Resist enters and leaves the feed pump through a side port in its tower base. We need the piece that joins this port to a 1/4 in compression elbow. Distances are from the tower's axis.

The port's face is at 35 mm, with a 12 mm spotface 1.2 mm deep. From there an M8 x 0.75 socket goes 8.3 mm deep, threaded for 7.15 mm, to a flat floor with a 3.2 mm bore. The elbow takes 14 mm of 6.35 mm tube. Its nut has to start at 61 mm, so that the elbow stands under the tube coming down to it. A clamp ring of 48 mm radius lies 11 mm below the port's axis and must be able to rise 5 mm.

Pressure reaches 8 bar. The resist contains PGMEA and ethyl lactate, and mustn't stand in threads. One per product, 300 a year.

Sealing at the nose keeps resist out of the thread. A 4.6 mm land butts on the socket's floor and carries a 4.5 x 1 mm O-ring in a 0.8 mm gap, which squeezes it by 20%. The 3.2 mm bore matches the port's, so there is no step to hold bubbles.

The stub is turned from 316L, which withstands the solvents and lets the elbow's ferrules grip. Its plain end is 6.35 mm across, with a 1.6 mm wall to back them.

The 11 mm boss leaves 5.5 mm above the clamp ring, enough for its 5 mm rise. It runs out to 56.5 mm from the tower's axis, 4.5 mm short of the elbow's nut. Its last 4 mm have two flats 9.53 mm apart, for a 3/8 in spanner. They lie outside the ring's 48 mm radius, so the spanner has free room, and can hold the stub while the nut is tightened.

The part in FreeCAD (millimetres):

```python
"""Long stub; z runs outward from the port's face, which is 35 mm from the tower's axis."""

import FreeCAD as App
import Part
from FreeCAD import Vector

NOSE_D, NOSE_CORE, NOSE_RELIEF, NOSE_THREAD_END = 8, 7, 1.2, 6
NOSE_DEPTH, NOSE_LAND, NOSE_GLAND = 8.3, 4.6, 0.8  # O-ring 4.5 x 1
BOSS_D = 11
BOSS_AF = 9.53
BOSS_SUNK = 1.2
STUB_GAP = 4.5
LONG_BOSS, STUB_FLATS, STUB_BORE = 21.5, 4, 3.2
TUBE = 6.35
INSERT = 14


def rod(d, z0, z1):
    return Part.makeCylinder(d / 2, z1 - z0, Vector(0, 0, z0))


def cone(d0, z0, d1, z1):
    return Part.makeCone(d0 / 2, d1 / 2, z1 - z0, Vector(0, 0, z0))


def nose_end():
    """The end that fills the port's threaded socket, down from z = 0."""
    lead = (NOSE_D - NOSE_CORE) / 2
    return rod(NOSE_LAND, -NOSE_DEPTH, 0).multiFuse([
        rod(NOSE_CORE, NOSE_GLAND - NOSE_DEPTH, 0),
        rod(NOSE_D, lead - NOSE_THREAD_END, -NOSE_RELIEF),
        cone(NOSE_CORE, -NOSE_THREAD_END, NOSE_D, lead - NOSE_THREAD_END),
    ]).removeSplitter()


flats_z = LONG_BOSS - STUB_FLATS
tube_end = LONG_BOSS + STUB_GAP + INSERT

across_flats = Part.makeBox(BOSS_AF, 2 * BOSS_D, STUB_FLATS, Vector(-BOSS_AF / 2, -BOSS_D, flats_z))
flats = rod(BOSS_D, flats_z, LONG_BOSS).common(across_flats)

body = rod(BOSS_D, -BOSS_SUNK, flats_z).multiFuse([
    flats,
    rod(TUBE, LONG_BOSS, tube_end),
    nose_end().translated(Vector(0, 0, -BOSS_SUNK)),
])
bore = rod(STUB_BORE, -BOSS_SUNK - NOSE_DEPTH - 1, tube_end + 1)

result = body.cut(bore).removeSplitter()
Part.show(result)
```
